- One of two side pieces at each end of a suspension link. It connects the link's end block to a pivot pin.
- Datum: the pin's axis, with the link running along +x.
- At the pin: a pressed-in flanged bush, 10 mm outside, with 3 mm of length under its 1 mm flange.
- End block: its flat side reaches from x = 28 to 42 mm and is 25 mm high. It has two reamed 5 mm holes at x = 35, y = ±7 mm for shoulder screws.
- Room at the pin: 4.25 mm from the plane of the block's flat side to the next plate, bush flange included. That plate ends 18 mm past the pin, so the screws' heads, 2.2 mm high, stand clear of it.
- Load in the cheek's plane: 1.0 kN along the link when the wheel hits a rock head-on, or 0.7 kN across it together with 0.6 kN along it from a side knock.
- Swings 8 degrees each way, in grit and wet. 64 a year.

At the pin there is room for 3 mm of metal once the bush's flange and some play are taken off, so I cut the cheek from 3 mm 6061 sheet. The bush is then held over its full length.

The load across the link decides the wide end. 0.7 kN at 35 mm makes 25 N m, which the two screws take as 1.8 kN each over their 14 mm spacing. With its share of the load along the link, the worse one sees 2.1 kN. On the 5 by 2.7 mm of hole wall that the chamfer leaves, that is about 155 MPa. Play there would let the wheel wobble, so both screw holes are reamed in the same set-up as the bush hole, and the shanks carry the load in shear.

From the block's 25 mm height the outline tapers to a 9 mm radius round the pin. There, 4 mm of metal each side of the bush see about 42 MPa at 1.0 kN.

The part in CadQuery (millimetres):

```python
"""Link cheek. Two fitted screws in reamed holes place it on the block and carry its load in shear."""

import cadquery as cq

LINK_BLOCK_H = 25
BLOCK_FROM = 28
BLOCK_TO = 42
CHEEK_T = 3
CHEEK_R = 9
CHEEK_SCREW_Y = 7
FITTED_D = 5
LINK_BUSH = (8, 10, 15, 3, 1)

CHEEK_SCREW_AT = (BLOCK_FROM + BLOCK_TO) / 2

cheek = (
    cq.Workplane("XY")
    .moveTo(0, -CHEEK_R)
    .lineTo(BLOCK_FROM, -LINK_BLOCK_H / 2)
    .lineTo(BLOCK_TO, -LINK_BLOCK_H / 2)
    .lineTo(BLOCK_TO, LINK_BLOCK_H / 2)
    .lineTo(BLOCK_FROM, LINK_BLOCK_H / 2)
    .lineTo(0, CHEEK_R)
    .threePointArc((-CHEEK_R, 0), (0, -CHEEK_R))
    .close()
    .extrude(CHEEK_T / 2, both=True)
    .edges("|Z and >X")
    .fillet(1.5)
)

cheek = (
    cheek.faces(">Z")
    .workplane(origin=(0, 0, 0))
    .hole(LINK_BUSH[1])
    .faces(">Z")
    .workplane(origin=(0, 0, 0))
    .pushPoints([(CHEEK_SCREW_AT, s * CHEEK_SCREW_Y) for s in (-1, 1)])
    .cskHole(FITTED_D, FITTED_D + 0.6, 90)
)

result = cheek
```
